- Closes the sides and tail of a robotic mower's body down toward the grass, and keeps feet away from blades and rear wheels.
- Datum: drive axle x = 0, ground z = 0, tail toward +x.
- Body edge above it, as (x, y, z): (87, ±193, 78), (163, ±187, 104), (241, ±168, 124), (311, ±129, 140), (354, ±70, 147), (364, 0, 148).
- Screw points, 4.2 mm, from below: body bosses end at (152, ±142, 93) and (245, ±115, 118). At (313, ±66) the part must support a charging port at z = 146. Behind x = 331 the port's floor, 128 mm wide, lies over the tail at that height.
- Two casters swing about (288, ±90). They reach out 64 mm at z = 38, 58 mm at z = 58 and 47 mm at z = 70, and their tops are at z = 76. Their beam rocks 3.2° either way about a lengthwise pin at z = 104, so a caster can also rise about 6 mm and move 4 mm outward.
- The blades sweep a circle of 110 mm radius about (128, 0), set between 20 and 50 mm above the ground.
- The body can shift 5 mm lengthwise, and its tail can swing about 5 mm to either side.
- A carrying handle at x = 335 is reached from below the tail.
- Kicks, wet grass, sun. Yearly need: 60,000.

The caster circles reach outside the body's outline, so a straight wall can't work. The skirt tucks in under the body's edge and then flares out, by up to 37 mm beyond the outline, to pass round the wheels. The flare is complete 60 mm above the ground, and below that the wall falls almost straight, past the wheels at their widest. With beam and body moved as far as they go, about 2 mm stay free there; a flare 3 mm smaller would let the wheels rub.

The hem comes down from 60 mm at its front end, beside the rear of the drive wheel, to 30 mm beside the blades and the casters. It rises to 75 mm at the tail, where a hand goes under to the handle. A hem 45 mm up would let higher toes in toward the blades, whose circle begins about 70 mm further in, and toward the casters, which swing to about 10 mm inside the hem. The price is that the low hem brushes through the grass beside the mower. Toes less than 30 mm high still fit under it. The complete mower must pass the foot probe of IEC 60335-2-107 before it is sold; if the probe meets a blade, the hem must come lower there. From behind, toes can still reach the casters, because the hem climbs there to make room for the hand. Whether to accept that or to move the handle is for the lead engineer to decide. The blade circle begins about 120 mm in from the hem at the tail, and a foot less than 75 mm high can get that far, so the probe must be tried from behind too. If it meets a blade there, the handle must move, so that the hem can come down.

PP, 3 mm thick, takes kicks without cracking, provided that it is an impact copolymer with a UV stabiliser; plain PP turns brittle in sun and frost. Because the wall goes in and out again, no single draw releases it. Three slides form the outside, and the two mould halves meet inside at the neck.

Six lugs reach inward to the screws, each with two ribs beneath it. The rear pair carries pillars up to z = 146, so the same long screws clamp port and skirt together. A gap of 0.8 mm to the body's edge hides small differences in shrinkage. Three flutes, up to 3.7 mm deep, step along each side, and raised dots mark the tail.

The model, in build123d:

```python
"""Skirt."""

import functools
import math
from build123d import *

WALL = 3
DRAFT, PIN_DRAFT = 1, 0.7  # degrees, on walls and on core pins
SLOPE = math.tan(math.radians(DRAFT))
SEAM = 0.8  # gap between two body panels
WAIST = [(-219, 0), (-206, 77), (-176, 135), (-121, 191), (-53, 194), (15, 194), (86, 193), (162, 189), (242, 171), (316, 133), (360, 72), (366, 0)]
CREASE = [(-220, 108), (-150, 109), (-100, 111), (0, 122), (96, 135), (171, 143), (252, 149), (370, 153)]
HEM = [(0, 125), (1, 123), (1.6, 122), (1.9, 121), (2.1, 117), (2.3, 104), (2.45, 83), (2.56, 61), (2.64, 53), (2.8, 52), (3.3, 50), (4, 46), (4.8, 45), (5.4, 50),
       (5.8, 58), (5.9, 65), (6, 78), (6.15, 87), (6.4, 93), (7.2, 108), (8.2, 128), (9, 140), (10, 147), (11, 148)]
SKIRT_DOTS = 8
DOT_STEP = 0.16
SKIRT_START = 5.91
SKIRT_HEM = [(5.9, 61), (6.1, 47), (6.3, 35), (6.5, 31), (6.75, 30), (9.5, 30), (9.8, 42), (10.1, 66), (10.3, 74), (11, 75)]  # low beside blades and casters, high for the hand
SKIRT_BELL = 60  # at this height the flare is complete; below it the wall falls almost straight past the casters
SKIRT_FLARE = [(5.9, -1), (6.1, 2), (6.4, 6), (6.8, 8), (7.5, 5), (8, -4), (8.5, -23), (9, -35), (9.3, -37), (9.6, -28), (9.8, -17), (10, -7), (10.3, 2), (10.6, 5), (11, 7)]  # inset of its hem
SKIRT_NECK = [(5.9, -0.5), (6.1, 4), (6.4, 8), (6.8, 10), (8, 10), (9, 8), (9.6, 5), (10, 5), (10.3, 8), (10.6, 11), (11, 13)]  # inset under the shell's edge
FLUTES, FLUTE_DEPTH, FLUTE_LEAN = (6.7, 7.38, 8.12), 4, 0.3  # stations of the three steps at the hem
PORT_HALF, PORT_TOP_HALF, PORT_FLOOR, PORT_TOP, PORT_BACK = 64, 52, 146, 171, 331
SKIRT_WELLS = [(152, 142, 93), (245, 115, 118), (313, 66, 134)]
LUG_W = 15
BIG = (4.2, 8, 3.3, 4.6, 8.6)


def blend(values, u, odd=False):
    """A cubic B-spline over the stations, mirrored at nose and tail."""
    last = len(values) - 1
    i = max(min(math.floor(u), last - 1), 0)
    t = u - i
    weights = ((1 - t) ** 3, 3 * t ** 3 - 6 * t * t + 4, -3 * t ** 3 + 3 * t * t + 3 * t + 1, t ** 3)
    return sum(w / 6 * values[last - abs(last - abs(j))] * (-1 if odd and not 0 <= j <= last else 1) for j, w in enumerate(weights, i - 1))


def level(rows, x):
    """A fair curve through the rows (x, value), which doesn't overshoot between them."""
    rates = [(b[1] - a[1]) / (b[0] - a[0]) for a, b in zip(rows, rows[1:])]
    slopes = [rates[0], *(2 * p * q / (p + q) if p * q > 0 else 0 for p, q in zip(rates, rates[1:])), rates[-1]]
    k = min(max(sum(r[0] <= x for r in rows) - 1, 0), len(rows) - 2)
    h = rows[k + 1][0] - rows[k][0]
    t = (x - rows[k][0]) / h
    return (1 + 2 * t) * (1 - t) ** 2 * rows[k][1] + t * t * (3 - 2 * t) * rows[k + 1][1] + h * t * (1 - t) * ((1 - t) * slopes[k] - t * slopes[k + 1])


def ease(a, b, reach):
    """The higher of two surfaces, with a blend where they meet."""
    return max(a, b) + (max(reach - abs(a - b), 0) / reach) ** 3 * reach / 6


def fade(t):
    t = min(max(t, 0), 1)
    return t * t * (3 - 2 * t)


def steps(start, end, count):
    return [start + (end - start) * k / count for k in range(count + 1)]


def plan(rows, u, inset=0.0, z=0.0):
    """The point of a plan outline at station u, moved inward by inset."""
    xs, ys = zip(*rows)
    point = lambda v: Vector(blend(xs, v), blend(ys, v, odd=True), z)
    way = (point(u + 1e-4) - point(u - 1e-4)).normalized()
    return point(u) + Vector(way.Y, -way.X) * inset


def inside(profile, depth):
    """A profile (inset, z) that rises and runs inward, moved into its own wall."""
    ways = [Vector(b[1] - a[1], a[0] - b[0]).normalized() for a, b in zip(profile, profile[1:])]
    moves = [(a + b) * (depth / (1 + a.dot(b))) for a, b in zip(ways[:1] + ways, ways + ways[-1:])]
    return [(p[0] + m.X, p[1] + m.Y) for p, m in zip(profile, moves)]


def ring(section, stations):
    """A solid lofted round the mower and mirrored across it. section(u) gives the closed cross-section
    as runs of points; each run becomes one smooth face, and a straight face joins it to the next."""
    cuts = [section(u) for u in stations]
    flat = [[p for run in cut for p in run] for cut in cuts]
    count, bands, first = len(flat[0]), [], 0
    for run in cuts[0]:
        last = first + len(run) - 1
        bands += [list(range(first, last + 1))] * (last > first) + [[last, (last + 1) % count]]
        first = last + 1
    faces = []
    for side in (1, -1):
        rails = []
        for i in range(count):
            points = [Vector(cut[i].X, side * cut[i].Y, cut[i].Z) for cut in flat]
            ways = [(points[b] - points[a]) / (stations[b] - stations[a]) for a, b in ((0, 1), (-2, -1))]
            ways = [Vector(0, w.Y, 0) if abs(p.Y) < 1e-6 else w for w, p in zip(ways, (points[0], points[-1]))]
            rails.append(Edge.make_spline(points, ways, parameters=stations, scale=False))
        skin = [f for band in bands for f in Shell.make_loft([Wire([rails[i]]) for i in band], ruled=len(band) == 2).faces()]
        for end in (0, -1):
            if abs(flat[end][0].Y) > 1e-6:
                corners = [rail.position_at(-end) for rail in rails]
                at_end = lambda e: all(any((Vector(v) - c).length < 1e-4 for c in corners) for v in e.vertices())
                faces.append(Face(Wire(list({tuple(round(c, 3) for c in e.center()): e for f in skin for e in f.edges() if at_end(e)}.values()))))
        faces += skin
    return Solid(Shell(faces))


def pair(rows):
    """Each row, and its mirror image on the other side."""
    return [(r[0], side * r[1], *r[2:]) for r in rows for side in ((1, -1) if r[1] else (1,))]


def taper(x, y, tip, root, d, draft=DRAFT):
    """A drafted boss or core pin, d across at its tip."""
    h = abs(root - tip)
    return Solid.make_cone(d / 2, d / 2 + h * math.tan(math.radians(draft)), h, Plane((x, y, tip), z_dir=(0, 0, root - tip)))


def block(x0, x1, y0, y1, z0, z1):
    return Solid.make_box(abs(x1 - x0), abs(y1 - y0), abs(z1 - z0), Plane((min(x0, x1), min(y0, y1), min(z0, z1))))


def rib(start, end, tip, root, t=1.6, draft=0.6):
    """A drafted rib between two points of the plan, t thick at its tip."""
    a, b = Vector(*start), Vector(*end)
    along = (b - a).normalized()
    across = Vector(-along.Y, along.X)
    grow = abs(root - tip) * math.tan(math.radians(draft))
    loop = lambda z, g: Wire.make_polygon([p + along * (e * g) + across * (s * (t / 2 + g)) + Vector(0, 0, z) for p, e, s in ((a, -1, -1), (b, 1, -1), (b, 1, 1), (a, -1, 1))])
    return Solid.make_loft([loop(tip, 0), loop(root, grow)], ruled=True)


def stud(at, normal, r, h):
    """A raised dot, r in radius and h high."""
    ball = (r * r + h * h) / (2 * h)
    return Solid.make_sphere(ball, Plane(at - normal * (ball - h), z_dir=normal), angle1=math.degrees(math.asin(max(ball - h - 0.4, 0) / ball)))


SKIRT_STATIONS = sorted({round(u, 3) for u in steps(SKIRT_START, 6.55, 10) + steps(8.4, 11, 26) + [f + d for f in FLUTES for d in (-0.09, -0.06, -0.03, 0, 0.03, 0.06, 0.12, 0.2)]
                         + [7.0, 7.1, 7.2, 7.7, 7.82, 7.94]})
SKIRT_ROWS = (1, 0.9, 0.8, 0.71, 0.62, 0.53, 0.44, 0.35, 0.25, 0.14, 0.04, 0)  # shares of the way from neck to hem


def crease(u):
    return ease(level(CREASE, plan(WAIST, u).X), level(HEM, u) + 2, 10)


def flank(u, z):
    """Inset of the wall below the crease: it stands out by its draft instead of tucking in."""
    return (z - crease(u)) * SLOPE


def back(runs):
    return [run[::-1] for run in runs[::-1]]


@functools.cache
def port_outline(gap, x0, x1):
    """The rear opening, as a prism along x."""
    lean = (PORT_HALF - PORT_TOP_HALF) / (PORT_TOP - PORT_FLOOR)
    with BuildSketch(Plane.YZ.offset(x0)) as mouth:
        Polygon(*[(s * y, z) for s, y, z in ((-1, PORT_HALF + gap + 30 * lean, PORT_FLOOR - 30), (1, PORT_HALF + gap + 30 * lean, PORT_FLOOR - 30),
                                             (1, PORT_TOP_HALF + gap, PORT_TOP + gap), (-1, PORT_TOP_HALF + gap, PORT_TOP + gap))], align=None)
        fillet(mouth.vertices().group_by(Axis.Y)[-1], 9 + gap)
    return Solid.extrude(mouth.sketch.faces()[0], (x1 - x0, 0, 0))


def skirt_profile(u, shares=SKIRT_ROWS):
    """The skirt from its hem up to the seam, as (station, inset, z): flutes lean back, and it flares over the casters."""
    starts = (FLUTES[0] - 0.45, *FLUTES)
    flute = sum(min(max((u - a) / (b - a), 0), 1) * (1 - fade((u - b + 0.05) / 0.1)) for a, b in zip(starts, FLUTES)) * FLUTE_DEPTH
    lean = FLUTE_LEAN * fade((u - 6.2) / 0.5) * (1 - fade((u - 8.3) / 1.2))
    v = u + lean
    seam = level(HEM, v) - SEAM * math.hypot(1, (level(HEM, v + 0.01) - level(HEM, v - 0.01)) / 1.5)
    low, neck = level(SKIRT_HEM, u), level(SKIRT_NECK, u)
    high = seam - min(9, 0.22 * (seam - low))
    bell, cove = fade((u - 7.8) / 0.7), 0.3 + 0.18 * fade((u - 8.7) / 0.5)
    full = min((high - SKIRT_BELL) / (high - low), 1)  # share of the way at which the flare is complete
    rows = []
    for t in shares:
        out = (1 - 0.84 * bell) * t + 0.84 * bell * fade((t / full - cove) / (1 - cove))
        rows.append((u + lean * (0.55 * (1 - t) + 0.45 * (1 - t) ** 3), neck + (level(SKIRT_FLARE, u) - neck) * out + flute * (1 - t ** 2), high + (low - high) * t))
    return rows + [(v, flank(v, seam) + 0.4, seam)]


def skirt_skin(u, depth, shares=SKIRT_ROWS):
    rows = skirt_profile(u, shares)
    moved = inside([r[1:] for r in rows[:-1]], depth)
    moved = [(rows[0][1] + depth, rows[0][2]), *moved[1:-1], (rows[-2][1] + depth, rows[-2][2]), (rows[-1][1] + 1.2 * depth, rows[-1][2])]
    p = [plan(WAIST, r[0], i, z) for r, (i, z) in zip(rows, moved)]
    return [p[:-1], p[-1:]]


def skirt_lugs():
    """For each well: the point of the neck that its lug starts from."""
    necks = [skirt_skin(u, 1.8)[0][-1] for u in steps(6.2, 10.6, 220)]
    across = lambda x, y: (lambda p: abs(p.X - x)) if x < 300 else (lambda p: abs(p.Y - abs(y)))
    return [(Vector(x, math.copysign(n.Y, y)) if x < 300 else Vector(n.X, y), x, y, z) for x, y, z in pair(SKIRT_WELLS) for n in [min(necks, key=across(x, y))]]


with BuildPart() as skirt:
    add(ring(lambda u: skirt_skin(u, 0) + back(skirt_skin(u, WALL)), SKIRT_STATIONS))
    hollow = ring(lambda u: [skirt_skin(u, WALL / 2)[0], *([plan(WAIST, skirt_profile(u)[k][0], 75, z)] for k, z in ((-2, 160), (0, 40)))], SKIRT_STATIONS)
    for root, x, y, z in skirt_lugs():  # lugs for the screws
        way = (Vector(x, y) - Vector(root.X, root.Y)).normalized()
        start, across = root - way * 6, Vector(-way.Y, way.X) * 6
        webs = [rib(start + across * s, Vector(x, y) + across * s + way * 6, z - 12, z - 1, 2, DRAFT) for s in (1, -1)]
        add((rib(start, Vector(x, y) + way * 7, z, z - WALL, LUG_W) + webs) & hollow)
    add([taper(x, y, PORT_FLOOR, z - 1, BIG[4] + 0.6) for x, y, z in pair(SKIRT_WELLS[2:])])
    add([taper(x, y, z - WALL, PORT_FLOOR + 1, BIG[3], PIN_DRAFT) for x, y, z in pair(SKIRT_WELLS)], mode=Mode.SUBTRACT)
    dots = []
    for column in range(SKIRT_DOTS):
        u = 11 - (column + 0.5) * DOT_STEP
        face = lambda v, k: skirt_skin(v, 0, steps(1, 0, 9))[0][k]
        for k in range(4 + column % 2, 9, 2):
            at, out = face(u, k), (face(u, k + 1) - face(u, k - 1)).cross(face(u + 0.01, k) - face(u - 0.01, k)).normalized()
            dots += [stud(Vector(at.X, s * at.Y, at.Z), Vector(out.X, s * out.Y, out.Z), 1.5, 0.6) for s in (1, -1)]
    add(dots)
    add(port_outline(SEAM, PORT_BACK, 400) & block(300, 400, -90, 90, PORT_FLOOR - 0.3, 200), mode=Mode.SUBTRACT)

result = skirt.part
```
